- Flexible gear of a 50:1 strain wave reducer. An oval bearing springs its teeth into a fixed ring at two opposite zones, and it turns the output flange.
- Datum: the flange's seat.
- Flange: 32 mm recess, 1.2 mm deep, in a 35 mm collar; nine M4 threads on 24 mm, the first at 90°; three 3 mm dowels on 27 mm, the first at 270°; 14 mm passage.
- Bearing: 49 mm outside when round, 5.2 mm wide, balls at height 10.1. It moves the wall 0.45 mm out on one axis and in on the other.
- Ring: 102 teeth, module 0.5, tips at 25.5 mm and roots at 26.3 mm radius, from height 8 to 14. Nothing may rise past 14.
- Torque: 17 N m rated, 69 N m momentary.
- Life: 2.4 × 10⁹ bends, in grease.
- 2,000 a year.

With 2.4 × 10⁹ bends, stress must stay below the endurance limit. The cup is forged 42CrMo4, tempered to 40 HRC, turned thin on a plug, hobbed and polished; that should endure about 500 MPa.

It has 100 teeth, 0.8 mm high, on a rim 0.45 mm thick at the balls. The barrel is 0.2 mm, and the diaphragm thins from 0.24 to 0.15 mm to spread the bending. Peak torque shears it by 69,000 / (2π × 18.5² × 0.163) = 197 MPa. The highest stress, an estimated 440 MPa at the rim, is to be tested.

The wall leans 0.45 / 8.1 = 0.056 on the long axis, so past the balls the teeth sink by that slope. At 13.6 mm long, the rim stays under 14 mm even where it rises on the short axis.

The 2 mm boss has nine screw holes, and three holes reamed with the flange for the dowels.

The model, in build123d:

```python
"""Flexspline. The cup as the wave generator springs it, long axis along x. With wave = 0 it is the cup as made: round."""

import math
from build123d import *

edge = 0.3  # chamfers and lead-ins
deburr = 0.1
pin_d = 3
module, pressure_angle = 0.5, 20
cup_teeth, ring_teeth = 100, 102
deflection = 0.9 * module  # of the cup at the balls, on the radius
tooth_height = 0.8
tooth_thinning, root_fillet = 0.25, 0.15  # wide, rounded roots take the rim's bending, 250 MPa
tooth_end = 0.8  # height of the chamfer on the ends of the teeth
wave_angle = 32 * 360 / ring_teeth  # from the flange's x axis to the oval's long axis, which points into the ring's 32nd gap
cup_bore = 49
cup_length = 13.6  # the rim rises 0.34 on the short axis, and still stays under the ring's upper face, at 14
mouth_lead = (0.08, 0.3)  # across and along, for the wave bearing
rim_wall, barrel_wall = 0.45, 0.2
diaphragm_root, diaphragm_edge, diaphragm_thin_d = 0.24, 0.15, 40  # it thins along an arc, so that the wave bends it evenly: 280 MPa
corner_r, blend_r = 1.2, 0.5
barrel_end = 6  # from here the teeth rise to their full height at the balls
boss_height, boss_bore = 2, 16
boss_d = 32
boss_circle, boss_count, boss_hole, boss_angle = 24, 9, 4.5, 90
dowel_circle = 27
dowel_count = 3
dowel_angle = boss_angle + 180
cup_root_r = cup_bore / 2 + rim_wall
cup_tip_r = cup_root_r + tooth_height
rim_middle = cup_root_r - rim_wall / 2
cup_shift = (cup_root_r - module * cup_teeth / 2) / module + 1.25
spline_height = 9.5
pilot_height = 2
cam_height = 5.2
cam_sunk = 1.3  # from the ring's upper face down to the bearing
race_height = 17.5
race_z = 1  # from the flange's far face up to the housing that carries the ring
flange_height = 16
boss_play = 0.01
spline_z = race_z + race_height
overall_height = spline_z + spline_height + pilot_height
ball_z = overall_height - cam_sunk - cam_height / 2
cup_ball_z = ball_z - flange_height
tooth_relief = deflection / (cup_ball_z - boss_height)  # past the balls the teeth sink as much as the cup flares on the long axis
tooth_rise = (cup_tip_r - cup_bore / 2 - barrel_wall) / (cup_ball_z - barrel_end)
root_start = cup_ball_z - tooth_height / tooth_rise


def oval(d, wave=deflection):
    """A circle of diameter d, sprung out by wave along x and in by as much along y."""
    with BuildSketch(mode=Mode.PRIVATE) as outline:
        if wave:
            Ellipse(d / 2 + wave, d / 2 - wave)
        else:
            Circle(d / 2)
    return outline.sketch


def round_the_oval(d, count, wave=deflection, start=0.0):
    """Evenly spaced places on an oval, each with its x axis pointing outward."""
    path = oval(d, wave).edge()
    steps = [(k + start) / count for k in range(count)]
    return [Plane(path @ s, x_dir=(path % s).cross(Vector(0, 0, 1)), z_dir=(0, 0, 1)).location for s in steps]


def flare(z, wave=deflection):
    """The cup's deflection at its height z: it grows in a straight line from the diaphragm, and is the oval bearing's at the balls."""
    return wave * (z - boss_height) / (cup_ball_z - boss_height)


def relief(z):
    """How far the cup's teeth and their roots are sunk at its height z."""
    return tooth_relief * max(z - cup_ball_z, 0)


def half_tooth(r):
    alpha = math.radians(pressure_angle)
    beta = math.acos(module * cup_teeth / 2 * math.cos(alpha) / r)
    at_pitch = (math.pi / 2 + 2 * cup_shift * math.tan(alpha) - tooth_thinning / module) / cup_teeth
    return r * (at_pitch + math.tan(alpha) - alpha - math.tan(beta) + beta)


def corners(sketch, *points):
    """The sketch's vertices at these points."""
    return [sketch.vertices().sort_by_distance((*point, 0))[0] for point in points]


def cup_tooth():
    """One tooth along z, from the middle of the rim's wall at the height of the balls, with x outward."""
    root, past, fall = cup_root_r - rim_middle, 2 * tooth_height, tooth_height / tooth_end + tooth_relief
    foot = cup_root_r - deburr / 5
    flank = [(r - rim_middle, half_tooth(r)) for r in (foot, (foot + cup_tip_r) / 2, cup_tip_r)]
    toe = (flank[0][0], flank[0][1] + root_fillet)
    low, high = root_start + deburr / 2 - cup_ball_z, cup_length - deburr / 2 - cup_ball_z
    with BuildSketch(mode=Mode.PRIVATE) as section:
        with BuildLine():
            one = ThreePointArc(*flank)
            other = ThreePointArc(*[(x, -y) for x, y in flank])
            Line(one @ 1, other @ 1)
            Polyline(one @ 0, toe, (root - deburr, toe[1]), (root - deburr, -toe[1]), (toe[0], -toe[1]), other @ 0)
        make_face()
        fillet(corners(section, flank[0], (flank[0][0], -flank[0][1])), root_fillet)
    with BuildPart(mode=Mode.PRIVATE) as tooth:
        loft([Pos(-relief(z), 0, z - cup_ball_z) * section.sketch for z in (barrel_end, cup_ball_z, cup_length)], ruled=True)
        # Both ends slope down to the roots
        for z, x, way, slope in ((low, root, 1, tooth_rise), (high, root - relief(cup_length), -1, fall)):
            with BuildSketch(Plane.XZ):
                Polygon((x - past, z - way * deburr / 2), (x, z), (x + past, z + way * past / slope), (x + past, z - way * past), (x - past, z - way * past), align=None)
            extrude(amount=2 * module, both=True, mode=Mode.SUBTRACT)
    return tooth.part


wave = deflection

bore, boss = cup_bore / 2, (boss_d - boss_play) / 2
corner_z, barrel_d = boss_height + corner_r, cup_bore + 2 * barrel_wall
thick, thin = (boss, boss_height - diaphragm_root), (diaphragm_thin_d / 2, boss_height - diaphragm_edge)
corner_start = (barrel_d / 2 - corner_r - diaphragm_edge, boss_height - diaphragm_edge)

def level(d, z):
    return Pos(0, 0, z) * oval(d, flare(z, wave) if z > corner_z else 0)

with BuildPart() as cup:
    # Boss, and a diaphragm that is flat inside and thins outward
    with BuildSketch(Plane.XZ) as section:
        with BuildLine():
            Polyline((bore - corner_r, boss_height), (boss_bore / 2, boss_height), (boss_bore / 2, 0), (boss, 0), thick)
            TangentArc(thin, thick, tangent=(-1, 0))
            Line(thin, corner_start)
            RadiusArc(corner_start, (barrel_d / 2, corner_z), -corner_r - diaphragm_edge)
            Line((barrel_d / 2, corner_z), (bore, corner_z))
            RadiusArc((bore, corner_z), (bore - corner_r, boss_height), corner_r)
        make_face()
        fillet(corners(section, thick), blend_r)
        chamfer(corners(section, (boss_bore / 2, boss_height), (boss, 0)), edge)
    revolve(axis=Axis.Z)
    # Barrel and rim, round at the diaphragm and ever more oval toward the mouth
    loft([level(barrel_d, corner_z), level(barrel_d, barrel_end),
          *[level(2 * (cup_root_r - relief(z)), z) for z in (root_start, cup_ball_z, cup_length)]], ruled=True)
    loft([*[level(cup_bore, z) for z in (corner_z, barrel_end, cup_length - mouth_lead[1])], level(cup_bore + 2 * mouth_lead[0], cup_length)],
         ruled=True, mode=Mode.SUBTRACT)
    with Locations((0, 0, boss_height)):
        with PolarLocations(boss_circle / 2, boss_count, boss_angle - wave_angle):
            CounterSinkHole(boss_hole / 2, boss_hole / 2 + deburr, counter_sink_angle=90)
        # H7, a close fit on the m6 dowels: 0.008 of play at most
        with PolarLocations(dowel_circle / 2, dowel_count, dowel_angle - wave_angle):
            CounterSinkHole(pin_d / 2, pin_d / 2 + deburr, counter_sink_angle=90)
    # Teeth: the rim bends without stretching, so they keep their pitch and lean with the wall
    tooth = cup_tooth()
    at_balls, at_mouth = ([Pos(0, 0, z) * place for place in round_the_oval(2 * rim_middle, cup_teeth, flare(z, wave))] for z in (cup_ball_z, cup_length))
    leans = [(b.position - a.position).normalized() for a, b in zip(at_balls, at_mouth)]
    with Locations(*[Plane(a.position, x_dir=a.y_axis.direction.cross(lean), z_dir=lean) for a, lean in zip(at_balls, leans)]):
        add(tooth)

result = cup.part
```
